- Locks a dividing head's spindle by sliding into one of 24 holes in a plate. A finger lever moves it both ways.
- Datum: the tilt axis; distances run forward, along a line 62 mm above the spindle's axis.
- Body: a reamed 10 mm bore, from its face at 36 mm to a flat bottom 6 mm behind the datum. Its mouth is chamfered 0.5 mm.
- Plate: rear face at 46 mm, 11 mm thick, 6 mm holes chamfered 0.3 mm. It must turn freely when the pin is back.
- Lever's pinion: 12 teeth, module 1, profile shift +0.3 mm, at 9 mm, with its axis 10.3 mm above the pin's. It turns 90°, which moves the pin 9.42 mm.
- A fixed ring lies below, 55 mm from the spindle's axis.
- Load: 40 Nm on the spindle, or 40 / 0.062 = 645 N sideways. Frequent use among chips and coolant.
- 600 a year.

Each indexing step rubs the pin in its bore and in a plate hole, so it needs a hard skin over a tough core. It is turned from 16MnCr5 and case-hardened, and its two round fits are ground.

The shank is 9.985 mm in the 10 mm bore. The nose is 5.99 mm, with a 2.5 mm lead that starts 1 mm smaller and finds a hole slightly out of line. The parallel part behind it, 5.9 mm long, takes the load. A shoulder stops the pin against the plate. Drawn back, the tip is 1 mm clear.

The bending stress is highest at the root of the nose, 3.1 mm from the middle of the load: 645 × 3.1 / 21.1 = 95 MPa.

Rack teeth are cut straight into the top of the shank, 2.25 mm deep. The stroke is exactly three tooth pitches. Seven gaps cover it, with spare ones for the pinion's neighbouring teeth. The meshing teeth also keep the pin from turning.

CAD program (CadQuery, mm):

```python
"""Direct pin, drawn back. Z runs to the rear from the tilt axis, so the brief's forward distances are negative; +X is up."""

from math import pi, radians, tan
import cadquery as cq

DIAL_REAR = -46
DIAL_HOLE_D = 6
PIN_D, PIN_END, LEVER_TURN = 10, 6, 90
RACK_M = 1
RACK_TEETH = 12
PIN_STROKE = radians(LEVER_TURN) * RACK_M * RACK_TEETH / 2
PIN_FIT, PIN_LAND = PIN_D - 0.015, DIAL_HOLE_D - 0.01  # a tapered lead finds the hole, and the parallel land bears in it
PIN_TIP, PIN_LEAD, PIN_SHOULDER = DIAL_REAR + 1, 2.5, DIAL_REAR + PIN_STROKE
PIN_NOSE = [(PIN_LAND - 1, PIN_TIP), (PIN_LAND, PIN_TIP + PIN_LEAD), (PIN_LAND, PIN_SHOULDER)]
PIN_CHAMFER = 0.5
RACK_LINE = PIN_D / 2 - RACK_M
LEVER_X = -9
RACK_GAPS = [LEVER_X + k * pi * RACK_M for k in range(-2, 5)]


def turned(*corners):
    """Revolves a half section about z. A corner is (diameter, z)."""
    section = cq.Workplane("XZ").polyline([(d / 2, z) for d, z in corners]).close()
    return section.revolve(360, (0, 0), (0, 1))


pin = turned(
    (0, PIN_TIP),
    *PIN_NOSE,
    (PIN_FIT - 2 * PIN_CHAMFER, PIN_SHOULDER),
    (PIN_FIT, PIN_SHOULDER + PIN_CHAMFER),
    (PIN_FIT, PIN_END - PIN_CHAMFER),
    (PIN_FIT - 2 * PIN_CHAMFER, PIN_END),
    (0, PIN_END),
)

# rack
root, top = RACK_LINE - 1.25 * RACK_M, PIN_D / 2
low, high = (pi * RACK_M / 4 + (r - RACK_LINE) * tan(radians(20)) for r in (root, top))
for x in RACK_GAPS:
    gap = (
        cq.Workplane("XZ")
        .polyline([(root, x - low), (top, x - high), (top, x + high), (root, x + low)])
        .close()
        .extrude(PIN_D, both=True)
    )
    pin = pin.cut(gap)

result = pin
```
